A wheeled disinfection robot needs a removable lid over its base, whose four walls lean in by 15 degrees and measure 423 x 303 mm outside where the lid rests on them. From the lid's middle, M4 screws enter the walls' flanges at 0 and 120 mm to each side along the long edges, 143 mm out, and 55 mm to each side along the short ones, 203 mm out, but the flanges stop about 65 mm short of the corners; a lamp tower's foot, 194 mm across its lobes, is clamped through the lid to a support below by six M5 screws on a 105 mm circle, the first 30 degrees from the long axis, x, with two 8 mm pins at 55 mm radius, 60 degrees to each side of +x, and an 88 mm seal ring round its connectors. A 22 mm stop button goes at (180, 125) and a 6 mm toggle at (45, -126), an M4 stud that earths the lid points down at (76, 0), UV-C light and disinfectant reach the top, and 20 are made a year.

Since the tower is clamped to a support underneath, the lid only has to close the base and carry two switches and its earth stud. Steel sheet of 1.52 mm is stiff enough, and unlike a plastic lid it doesn't turn brittle under UV-C. It is laser cut, bent and powder coated. The earth stud is pressed into its 4 mm hole before the coating, and its thread and the underside round it are masked from the powder, so that stud and lug meet bare metal.

Its top measures 427 x 307 mm to the outer corners of the bends, and the tabs spread to 445 x 325 mm at their lower edges. Where the walls' flanges stop, the joint would stand open, so each corner has two tabs, 66 mm long and 35 mm deep, folded down 75 degrees to lie 0.6 mm outside the walls. They also centre the lid as it goes on.

A 90 mm hole in the middle lets the connectors through and holds the seal ring. The tower's screws pass through 7 mm holes and its pins through 10 mm ones, so the support below sets the tower's position and the lid never fights it. The ten edge screws have 5 mm holes, because they meet nuts in welded walls.

CAD program (build123d, mm):

```python
"""Deck. The lid, with a tab folded down over the base's walls on each side of each corner."""

from math import cos, radians, sin, tan
from build123d import *

T_THIN = 1.21
T_DECK = 1.52
T_FLOOR = 1.9
T_SEAT = 3.04
RADIUS = {T_THIN: 1.3, T_DECK: 2, T_FLOOR: 2, T_SEAT: 3.5}
EDGE_BREAK = 0.2  # brushed on the cut edges, as the lid is too large to tumble
SQUARE_HOLES = 25  # round holes up to this size keep square edges
LOOSE = {4: 5, 5: 7}  # where a screw meets a welded or much-bent piece
BASE_L, BASE_W = 480, 360
FLOOR, DECK = 28, 135  # upper faces, above the ground
LEAN = 15
TAB_L, TAB_H, TAB_GAP = 66, 35, 0.6
DECK_PITCH_X, DECK_PITCH_Y, DECK_INSET = 120, 110, 11
STOP_AT, TOGGLE_AT = (180, 125), (45, -126)
PANEL_HOLE = 22.3  # IEC 60947-5-1 panel hole
M6_HOLE = 6.4
DECK_EARTH_AT = (76, 0)
LAMPS = 6
FOOT_PCD = 105
DECK_HOLE = 90
LOCATOR_D = 8
LOCATOR_R = 55
SIN, COS, TAN = sin(radians(LEAN)), cos(radians(LEAN)), tan(radians(LEAN))
DECK_SHRINK = (DECK - FLOOR) * TAN - (T_DECK + TAB_GAP) / COS
DECK_L, DECK_W = BASE_L - 2 * DECK_SHRINK, BASE_W - 2 * DECK_SHRINK
DECK_SCREW_X, DECK_SCREW_Y = round(DECK_L / 2 - DECK_INSET), round(DECK_W / 2 - DECK_INSET)
DECK_SCREWS = [(k * DECK_PITCH_X, s * DECK_SCREW_Y) for s in (-1, 1) for k in (-1, 0, 1)] + [(s * DECK_SCREW_X, k * DECK_PITCH_Y / 2) for s in (-1, 1) for k in (-1, 1)]
LOBES = [k * 360 / LAMPS for k in range(LAMPS)]
BETWEEN = 180 / LAMPS


def polar(r, angle):
    return r * cos(radians(angle)), r * sin(radians(angle))


def circle_of(pcd, count, start=0):
    return [polar(pcd / 2, start + k * 360 / count) for k in range(count)]


def setback(t, angle=90):
    """From a bend's outer corner to where its radius begins."""
    return (RADIUS[t] + t) * tan(radians(angle / 2))


TOWER_SCREWS = circle_of(FOOT_PCD, LAMPS, BETWEEN)
LOCATORS = [polar(LOCATOR_R, LOBES[k]) for k in (1, -1)]  # off the middle, so that the tower goes on one way only
CUT = Mode.SUBTRACT


def break_edges(flat, size, root=False):
    """Chamfers a flat's outline and openings on both faces; size 0 leaves it as cut. Small round holes stay square, and so does a flange's root."""
    if size:
        chamfer(flat.edges().filter_by(Plane.XY).filter_by(lambda e: 2 * e.radius > SQUARE_HOLES if e.is_closed else not root or e.center().Y > size), size)


def flange(origin, along, spans, angle, outline, t, on=Plane.XY, edge=0):
    """Folds a flange from an edge of a sheet that lies from z = 0 to t on the plane `on`.
    The edge runs through origin, with the sheet on its right; a positive angle folds up. Gives the flange's plane."""
    root = Plane(on.from_local_coords((*origin, 0)), on.x_dir * along[0] + on.y_dir * along[1], on.z_dir)
    hinge = Axis(root.from_local_coords((0, 0, t + RADIUS[t] if angle > 0 else -RADIUS[t])), root.x_dir * (1 if angle > 0 else -1))
    for a, b in spans:
        section = Face(Wire.make_polygon([root.from_local_coords(p) for p in ((a, 0, 0), (b, 0, 0), (b, 0, t), (a, 0, t))]))
        revolve(section, hinge, abs(angle))
        if edge:  # the sheet runs into the bend at its full thickness
            extrude(section, amount=edge, dir=-root.y_dir)
    turn = Axis((0, 0, 0), hinge.direction)
    plane = Plane(hinge.position + (root.origin - hinge.position).rotate(turn, abs(angle)), root.x_dir, root.z_dir.rotate(turn, abs(angle)))
    with BuildPart(mode=Mode.PRIVATE) as leaf:
        extrude(outline.faces(), amount=t, dir=(0, 0, 1))
        break_edges(leaf, edge, root=True)
    add(plane * leaf.part)
    return plane


edge = EDGE_BREAK

t, angle = T_DECK, 90 - LEAN
back = setback(t, angle)
with BuildPart() as deck:
    with BuildSketch():
        Rectangle(DECK_L - 2 * back, DECK_W - 2 * back)
        for spots, d in ((DECK_SCREWS, LOOSE[4]), (TOWER_SCREWS, LOOSE[5]), ([(0, 0)], DECK_HOLE), (LOCATORS, LOCATOR_D + 2),
                         ([STOP_AT], PANEL_HOLE), ([TOGGLE_AT], M6_HOLE), ([DECK_EARTH_AT], 4)):
            with Locations(*spots):
                Circle(d / 2, mode=CUT)
    extrude(amount=t)
    break_edges(deck, edge)
    for (x, y), length, width in (((1, 0), DECK_L, DECK_W), ((-1, 0), DECK_L, DECK_W), ((0, 1), DECK_W, DECK_L), ((0, -1), DECK_W, DECK_L)):
        start, end, drop = length / 2 - TAB_L, length / 2 - back - 0.5, TAB_H - back
        hip = length / 2 + TAB_H * SIN - t / COS - 0.25
        with BuildSketch(mode=Mode.PRIVATE) as tabs:
            Polygon((start, 0), (end, 0), (hip, drop), (start, drop), align=None)
            fillet(tabs.vertices().group_by(Axis.Y)[-1], 1.5)
            mirror(about=Plane.YZ)
        flange((-y * (width / 2 - back), x * (width / 2 - back)), (x, y), [(start, end), (-end, -start)], -angle, tabs.sketch, t, edge=edge)

result = deck.part
```
